A drone carries a 7.5 kg battery on each flank, dropped in from above by hand. Design the holder, one design for both sides. 3,000 a year.

Datum: middle of the battery's underside; x along it, y toward the frame.

- Battery: 230 × 86 mm, 272 mm high, then a cap of 236 × 97 mm that must come to rest on the holder. Screw heads stand 1.65 mm out from both long sides, so it measures 89.3 mm over them. Each end has a groove 28 mm wide and 9 mm deep, whose top 36 mm is filled by the part that the catch hooks into. At the foot, a key 4.5 mm deep fills each groove from y = -14 to -8.
- Frame rail: 36 mm wide, 80 mm high, axis at y = 71, top at z = 250. M5 bolts at x = ±42 and ±100. Two 20 mm cable holes at x = ±12.
- A catch, held by an M3 screw at z = 192 on the forward end, pushes a nose 14 × 4.2 mm inward, with its underside at z = 247.
- A battery turned round must not go in. Landings reach 3 g.

Guides, ramps, shelf and ribs in one piece call for moulding, and glass-filled nylon is stiff and tough enough.

A shelf lies on the rail and takes the four bolts; a slot in it clears the cables. Six ribs face the rail's side. Their draft leaves 0.7 mm at their feet, which the load must close before they bear there. At 3 g the battery weighs 221 N, 71 mm from the rail's axis, so the ribs' feet, 77 mm down, would then press with 221 × 71 / 77 = 204 N.

The holder is a ring round the upper part of the battery, from z = 173 to 272, with walls 3.6 mm thick at the shelf and 2.1 mm at the foot, and the cap lands on its rim. The opening is loose round the battery's foot, 240 × 90.4 mm with a flared mouth, so it is easy to hit; the screw heads then pass with 0.55 mm a side. Ramped guides then enter the grooves and leave about 0.5 mm of play a side at their tops, and with their draft 1 mm at their feet. On the side toward the frame they reach 4.5 mm deeper, so the key of a reversed battery stops on them.

Both ends have a window and a screw hole for the catch, so one mould serves left and right.

The part in CadQuery (millimetres):

```python
"""Battery bay."""

import math
import cadquery as cq

BOTH = (1, -1)
FOUR = [(a, b) for a in BOTH for b in BOTH]
CLEAR = {3: 3.4, 4: 4.5, 5: 5.5, 6: 6.6}
WIDE_NOOK = 1.5
ARM_Z = 575
FRAME = 222
RAIL_W = 36
RAIL_H = 80
RAIL_AT = FRAME - RAIL_W / 2
FRAME_TOP = ARM_Z + RAIL_H / 2
BAY_BOLTS = (-100, -42, 42, 100)
LEAD_D = 20
SOCKET_LEADS = 12
PACK_X = 275
PACK_Z = 365
PACK_L = 230
PACK_TOP = 272
GROOVE_W = 28
GROOVE_DEEP = 9
PLUG_Y, SHELF_Z, SHELF_T, BAY_FOOT, BAY_END, BAY_SIDE = PACK_X - RAIL_AT, FRAME_TOP - PACK_Z, 3, 173, 120, 45.2
CATCH_SCREW_Z = 192
CATCH_Z = 247
CATCH_W = 14


def slope(angle):
    return math.tan(math.radians(angle))


def outline(w, l, r=0):
    sketch = cq.Sketch().rect(w, l)
    return sketch.vertices().fillet(r) if r else sketch


def block(w, l, z0, z1, at=(0, 0), r=0, draft=0, on="XY"):
    """The rectangle, with corners r, from z0 to z1; it narrows by the draft on its way."""
    less = abs(z1 - z0) * slope(draft)
    near = outline(w, l, r).moved(cq.Location((at[0], at[1], z0)))
    far = outline(w - 2 * less, l - 2 * less, r and max(r - less, 0.3)).moved(cq.Location((at[0], at[1], z1)))
    return cq.Workplane(on).placeSketch(near, far).loft(ruled=True)


def trim(body, point, normal):
    """Takes away all that lies beyond a plane."""
    return body.cut(cq.Workplane(cq.Plane(origin=point, normal=normal)).rect(300, 300).extrude(100))


def roots(body, z):
    """The edges round all that stands on a flat face at this height."""
    return [
        edge
        for face in body.faces("|Z").vals()
        for wire in face.innerWires()
        for edge in wire.Edges()
        if abs(edge.Center().z - z) < 1e-3
    ]


GROOVE_X = PACK_L / 2 - GROOVE_DEEP
KEY_X = GROOVE_X + 4.5
STRIKE_H = 36
BAY_WALL, BAY_DRAFT, BAY_RIB, BAY_RIBS, BAY_MOUTH, SHELF_Y = 3.6, 0.55, 2.4, (16, 36), 1.6, PLUG_Y + RAIL_W / 2 - 2
GUIDE_TOP, GUIDE_W, GUIDE_Y = PACK_TOP - STRIKE_H - 1, 3.2, GROOVE_W / 2 - 2
CATCH_NOSE = 4.4


def bay_guide(a, b):
    """A rib that runs in a battery's groove; its top is ramped and bevelled, and leads the foot in from all that the mouth allows."""
    tip, ramp = (GROOVE_X if b > 0 else KEY_X) + 0.5, cq.Vector(-a, 0, 1).normalized()
    wall = BAY_END + (SHELF_Z - GUIDE_TOP) * slope(BAY_DRAFT)
    guide = block(2, GUIDE_W + 6, GUIDE_TOP, BAY_FOOT, at=(a * (wall + 1), b * GUIDE_Y), draft=BAY_DRAFT).union(
        block(BAY_END + 1.5 - tip, GUIDE_W, GUIDE_TOP, BAY_FOOT, at=(a * (BAY_END + 1.5 + tip) / 2, b * GUIDE_Y), draft=0.5)
    )
    # the two corners between the rib and its wall
    corners = cq.selectors.BoxSelector(
        (a * (BAY_END - 1), b * (GUIDE_Y - 2), BAY_FOOT + 5),
        (a * (BAY_END + 1), b * (GUIDE_Y + 2), GUIDE_TOP - 5),
    )
    guide = guide.edges(corners).fillet(WIDE_NOOK)
    guide = trim(guide, (a * BAY_END, 0, GUIDE_TOP), ramp)
    return trim(guide, (a * BAY_END, b * (GUIDE_Y - 0.6), GUIDE_TOP), ramp * 0.7 + cq.Vector(0, b * 0.7, 0))


def catch_window(side, reach=0):
    """The catch's nose passes the end wall here; the window's head takes the pull of the pack."""
    face = cq.Plane(origin=(0, 0, CATCH_Z + CATCH_NOSE / 2 + 0.1), xDir=(0, 1, 0), normal=(side, 0, 0))
    return block(CATCH_W + 0.8, CATCH_NOSE + 0.7, BAY_END + BAY_WALL + reach, BAY_END - 1, draft=0.6, on=face)


def bay_flange(l, w):
    """The flange and the shelf, blended into the walls; it is broken at both ends, where a catch lies on the wall."""
    flange = (
        block(l, w, SHELF_Z, BAY_FOOT, r=6, draft=BAY_DRAFT)
        .union(block(l, w, SHELF_Z, PACK_TOP, r=6, draft=BAY_DRAFT))
        .union(block(l + 6, w + 7, SHELF_Z, SHELF_Z + SHELF_T, r=9, draft=1))
        .union(block(220, SHELF_Y - BAY_SIDE, SHELF_Z, SHELF_Z + SHELF_T, at=(0, (SHELF_Y + BAY_SIDE) / 2), r=5, draft=1))
    )
    for z in (SHELF_Z, SHELF_Z + SHELF_T):
        flange = flange.newObject(roots(flange, z)).fillet(WIDE_NOOK)
    return flange.cut(block(l + 10, 2 * BAY_RIBS[0], BAY_FOOT, PACK_TOP))


def battery_bay_moulding():
    l, w = 2 * (BAY_END + BAY_WALL), 2 * (BAY_SIDE + BAY_WALL)
    inner, outer = BAY_RIBS
    piece = bay_flange(l, w)
    for z in (BAY_FOOT, PACK_TOP):
        piece = piece.union(block(l, w, SHELF_Z, z, r=6, draft=BAY_DRAFT))
        for x in range(-100, 101, 25):
            piece = piece.union(block(BAY_RIB, 6, SHELF_Z, z, at=(x, -w / 2), draft=0.5))
        for a, y in ((a, b * y) for a, b in FOUR for y in BAY_RIBS):
            piece = piece.union(block(6, BAY_RIB, SHELF_Z, z, at=(a * l / 2, y), draft=0.5))
    for a, b in FOUR:
        middle = (BAY_FOOT + SHELF_Z) / 2
        piece = piece.union(block(4, outer - inner, middle, middle + 2, at=(a * l / 2, b * (inner + outer) / 2)))
    for a, z in ((a, z) for a in BOTH for z in (BAY_FOOT, PACK_TOP - 2)):
        piece = piece.union(block(3, 2 * outer, z, z + 2, at=(a * (l / 2 + 0.3), 0)))
    for x in (-100, -60, -20, 20, 60, 100):
        piece = piece.union(block(2.8, 8, SHELF_Z, BAY_FOOT, at=(x, PLUG_Y - RAIL_W / 2 - 4), draft=0.5))
    for z in (BAY_FOOT, PACK_TOP):
        piece = piece.cut(block(2 * BAY_END, 2 * BAY_SIDE, SHELF_Z, z, r=2.4, draft=-BAY_DRAFT))
    piece = piece.cut(
        block(2 * (BAY_END + BAY_MOUTH), 2 * (BAY_SIDE + BAY_MOUTH), PACK_TOP, PACK_TOP - 6, r=2.4 + BAY_MOUTH, draft=16)
    )
    for a, b in FOUR:
        piece = piece.union(bay_guide(a, b))
    for s in BOTH:
        piece = piece.cut(catch_window(s, 0.1))
    bolts = (
        cq.Workplane("XY", origin=(0, 0, SHELF_Z))
        .pushPoints([(x, PLUG_Y) for x in BAY_BOLTS])
        .circle(CLEAR[5] / 2)
        .extrude(SHELF_T)
    )
    leads = block(2 * SOCKET_LEADS + LEAD_D + 3, LEAD_D + 3, SHELF_Z, SHELF_Z + SHELF_T, at=(0, PLUG_Y), r=11)
    return piece.cut(bolts).cut(leads)


# the catches' screw holes, through both end walls
screws = (
    cq.Workplane("YZ", origin=(0, 0, CATCH_SCREW_Z))
    .circle(CLEAR[3] / 2)
    .extrude(BAY_END + BAY_WALL + 0.5, both=True)
)

result = battery_bay_moulding().cut(screws)
```
